We need the pivot on which a wall-climbing robot's lower wheel beam rocks, ±4° and slowly.

Take the middle of the pivot as datum. Two fixed plates, each 12 mm thick and bored 20 mm, have their inner faces at ±59.6 mm. Between them sits the beam's block, 116 mm long, with a plastic flanged bush of 20 mm bore at each end that reaches 20 mm into it. Thrust along the axis goes from the bush flanges straight into the plates, not through your part.

The worst load across the axis is 7.2 kN, when the frame is pulled off the wall while the beam's four magnetic wheels hold on. The axis runs up the wall, 235 mm off it, so the wheels' drive also tips the beam against your part: at its peak the four push 3.75 kN along the wall. It lives outdoors in salt air. It must go in from one side and come out again for service. Two a year.

The load enters through two bushes close to the plates, so bending stays small. In the pull off the wall, each end takes 3.6 kN. From the bush's middle at 48 mm to the plate's at 65.6 is a lever of 17.6 mm, which gives 63 N m and 81 MPa in a 20 mm pin. The wheels' peak is worse: 3.75 kN at 235 mm tips the beam with 881 N m. The bushes, 96 mm apart, take that as 9.2 kN each, one toward the wall and one away from it, and the plates, 131.2 mm apart, as 6.7 kN each. On the same lever that gives 118 N m and 150 MPa. Stainless 316 yields at 200 MPa and carries that, so the pin is turned from a bar of it in one piece. Stainless 303 would turn more easily, but its sulphides make it pit in salt air, which would roughen the shank in its bushes and could hold the pin fast when it has to come out.

The shank is 19.95 mm, which leaves 0.05 mm to turn in the bushes. Their pressure is 3,600 / (20 x 20) = 9 MPa in the pull off the wall, and 9,200 / (20 x 20) = 23 MPa at the wheels' peak, which bushes of filled nylon bear for so short and slow a load.

With no thrust to carry, the ends need only keep the pin in place. One has a head 32 mm across and 3 mm thick. The other has a groove for a standard 20 mm circlip, starting 144.2 mm from the head, 1 mm more than the distance over both plates. Starting at exactly 143.2 mm, it would leave the 1.2 mm ring only 0.1 mm to spare in its 1.3 mm groove, and plates that stand a few tenths further apart would keep it out. The extra millimetre gives the ring 1.1 mm to spare; with no thrust to carry, the play does no harm. Taking off the ring lets the pin out from the head's side.

CAD program (CadQuery, mm):

```python
"""Rocker pin, of stainless 316. z = 0 is the head's underside, on one plate's outer face; the middle of the pivot is at z = -71.6."""

import cadquery as cq

EDGE = 0.5  # lead-in of bores, spigots and shaft ends
RUN = 0.05  # off a shaft that turns in a bush
CLIPS = {10: (9.6, 1, 3.3), 20: (19, 1.2, 4), 25: (23.9, 1.2, 4.4)}  # DIN 471: groove, thickness, lug
CLIP_SLOT = 1.3
CLIP_PLAY = 1  # from the plate to the groove, so that the ring goes in when the plates stand a little further apart
BEAM_WIDTH = 116
ROCKER_PIN = 20
ROCKER_BUSH = (ROCKER_PIN, 23, 21.5, 30, 1.5)  # bore, outside, length, flange, its thickness
HANGER_THICK, HANGER_V = 12, BEAM_WIDTH / 2 + ROCKER_BUSH[4] + 0.1


def headed_pin(d, grip):
    """A pin with its head on z = 0 and a circlip's groove where the grip ends."""
    shank, head, end = (d - RUN) / 2, 0.8 * d, -grip - CLIP_SLOT
    root = CLIPS[d][0] / 2
    groove = cq.Workplane("XY", origin=(0, 0, end)).circle(d).circle(root).extrude(CLIP_SLOT)
    pin = (
        cq.Workplane("XY", origin=(0, 0, end - 2))
        .circle(shank)
        .extrude(2 - end)
        .faces("<Z")
        .edges()
        .chamfer(EDGE)
        .cut(groove)
    )
    return cq.Workplane("XY").circle(head).extrude(3).edges("%CIRCLE").chamfer(EDGE).union(pin)


def make_rocker_pin():
    return headed_pin(ROCKER_PIN, 2 * (HANGER_V + HANGER_THICK) + CLIP_PLAY)


result = make_rocker_pin()
```
